Behind an upright safety stop on a welding fixture we need a brace.

The stop is a steel plate, 20 mm thick and 62 mm high at its middle, standing square on a flat steel fixture plate. Pins through it reach up to 20 mm in front of its face and catch a jig that has broken loose. The jig then pulls on them with 300 N, away from the fixture plate, which tips the stop backward. Parts being loaded may also knock it.

Take the corner between the stop's back and the fixture plate as the datum. The fixture plate ends at least 78 mm behind it, and the brace must leave room there for a weld. Sideways there is free space. The surroundings are bare, oiled steel with spatter. Each cell has two such stops, and we build 150 cells a year.

Pull on the pins tips the stop backward, so a triangular plate behind it is pressed in its own plane. The pull itself is small: 300 N at 40 mm is 12 N m. Knocks during loading are the likelier load, and the brace stiffens the stop against those too.

It is laser-cut from 8 mm S235, which welds readily to both neighbours, then tumbled to take off burrs and sharp edges, because hands pass it during loading. It needs no other work.

The upright side is 56 mm high, 6 mm below the top of the stop, so a weld can run round its end. The foot is 66 mm long, which leaves at least 12 mm to the edge of the fixture plate for the weld there.

Both tips end in 8 mm lands, not points, because a thin point would melt away in the weld. Their outer corners are rounded to 2 mm. The corner at the datum stays square, so the stop's own weld must leave it free.

The part in OpenSCAD (millimetres):

```openscad
// Stop gusset, drawn lying flat. The origin is at the datum corner; x runs back from the stop, y up from the fixture plate, z through the thickness.

$fn = 96;

NEST_T = 8;

corners = [[0, 0], [66, 0], [66, 8], [8, 56], [0, 56]];
corner_r = 2;  // at both ends of the sloping edge
thickness = NEST_T;

module outline() {
    hull() {
        offset(r = corner_r) offset(delta = -corner_r) polygon(corners);
        // the corners that stay sharp
        polygon([corners[0], corners[1], corners[4]]);
    }
}

linear_extrude(height = thickness) outline();
```
